Down through the floor of a robot vacuum cleaner, this part brings the drive to a side brush at 150 rpm, through hair and grit. Heights count from the thrust face in the gearbox: a 10-tooth pinion of module 0.5, with +0.35 profile shift, stands 15.5 mm from the brush axis from 0.1 to 4.1 mm above it, the lid stops upward motion at 3.9 mm, and the case wall leaves a radius of 13.6 mm. Below lie a plain bearing 8 mm long, whose bore narrows from 7.35 to 7.2 mm, a 1 mm felt seal for a 7 mm shaft, and the brush, whose 4.9 mm square socket runs from 9 to 12.4 mm down and which the owner must be able to change with a screwdriver. The drive takes 0.03 N m in use and about 0.2 N m when the brush jams on a full battery; 100,000 are needed a year.

The centre distance leaves 52 teeth for the gear. At 0.2 N m a tooth carries 15 N, and with 3.6 mm of width its root sees about 32 MPa, half of what acetal yields at. Acetal also runs dry in a plain bearing, so gear and shaft are one moulding with no joint to slip.

The shaft tapers from 7.1 to 6.9 mm and follows the bearing's own taper. Below its shoulder a 4.8 mm square, 3.4 mm long, drives the brush; the jam twists it with about 9 MPa. A 1.8 mm pilot hole in its end takes one 2.2 mm screw, which only keeps the brush on.

A 2.8 mm hole from above cores the shaft, and a recess thins the gear to a 1.6 mm web, so that thick sections don't sink. Teeth and shaft form in the same half of the mould, which keeps them concentric.

The model, in CadQuery:

```python
"""Brush gear. Output gear and shaft in one, with a square for the brush.
z = 0 is the floor that the brush sweeps, 18.2 mm below the thrust face in the gearbox."""

import math
import cadquery as cq

DRAFT = 0.6  # degrees, on faces along a mould's pull
SMALL_PILOT = 1.8
MODULE = 0.5
SHIFT = 0.35
ADDENDUM = 0.9
BACKLASH = 0.06
BRUSH_TEETH = 52
BOX_FLOOR = 18
BRUSH_SHAFT_D = 7
BRUSH_SQUARE = 4.8
BRUSH_SEAT = 5.8
HUB_Z = (2.6, 9.2)


def polar(radius, angle):
    return radius * math.cos(math.radians(angle)), radius * math.sin(math.radians(angle))


def revolved(*points):
    """A profile of (radius, height) turned about z."""
    return cq.Workplane("XZ").polyline(points).close().revolve(360, (0, 0), (0, 1))


def drafted(diameter, start, end, draft=DRAFT):
    """A round pin from start to end, up or down, narrowing on the way by the draft."""
    r = diameter / 2
    r_end = r - abs(end - start) * math.tan(math.radians(draft))
    return revolved((0, start), (r, start), (r_end, end), (0, end))


def pilot_hole(face, depth, diameter):
    """Cored pilot hole with a lead-in, going up from the face."""
    r = diameter / 2
    return revolved(
        (0, face),
        (r + 0.35, face),
        (r, face + 0.35),
        (r - 0.01 * depth, face + depth),
        (0, face + depth),
    )


def teeth(module, count, start):
    """The outline of a 20 degree involute gear wheel at height start, shifted in and with a gap on x."""
    shift, pressure = -SHIFT, math.radians(20)
    pitch = module * count / 2
    base, root, tip = pitch * math.cos(pressure), pitch + module * (shift - 1.25), pitch + module * (shift + ADDENDUM)
    thick = module * (math.pi / 2 + 2 * shift * math.tan(pressure)) - BACKLASH

    def involute(a):
        return math.tan(a) - a

    def half(r):
        return math.degrees(thick / 2 / pitch + involute(pressure) - involute(math.acos(min(base / r, 1))))

    flank, step = (root, pitch, tip), 360 / count
    outline = cq.Workplane("XY", origin=(0, 0, start))
    for k in range(count):
        middle = step * (k + 0.5)
        up = [polar(r, middle - half(r)) for r in flank]
        down = [polar(r, middle + half(r)) for r in flank[::-1]]
        outline = outline.lineTo(*up[0]) if k else outline.moveTo(*up[0])
        outline = outline.threePointArc(up[1], up[2]).lineTo(*down[0]).threePointArc(down[1], down[2])
    return outline.close()


foot, top = BOX_FLOOR + 0.3, 21.9

square = (
    cq.Workplane("XY", origin=(0, 0, BRUSH_SEAT))
    .rect(BRUSH_SQUARE, BRUSH_SQUARE)
    .extrude(HUB_Z[1] - BRUSH_SEAT)
    .edges("|Z")
    .fillet(0.5)
)

# ring-shaped recess in the top of the gear, with 2 degrees of draft on both walls
recess_floor = foot + 1.6
inset = (top - recess_floor) * math.tan(math.radians(2))
recess = revolved((4, top), (10.5, top), (10.5 - inset, recess_floor), (4 + inset, recess_floor))

result = (
    teeth(MODULE, BRUSH_TEETH, foot)
    .extrude(top - foot)
    .union(drafted(BRUSH_SHAFT_D + 0.1, foot, HUB_Z[1]))
    .union(square)
    .cut(recess)
    .cut(drafted(2.8, top, 13, 1))
    .cut(pilot_hole(BRUSH_SEAT, 5.8, SMALL_PILOT))
)
```
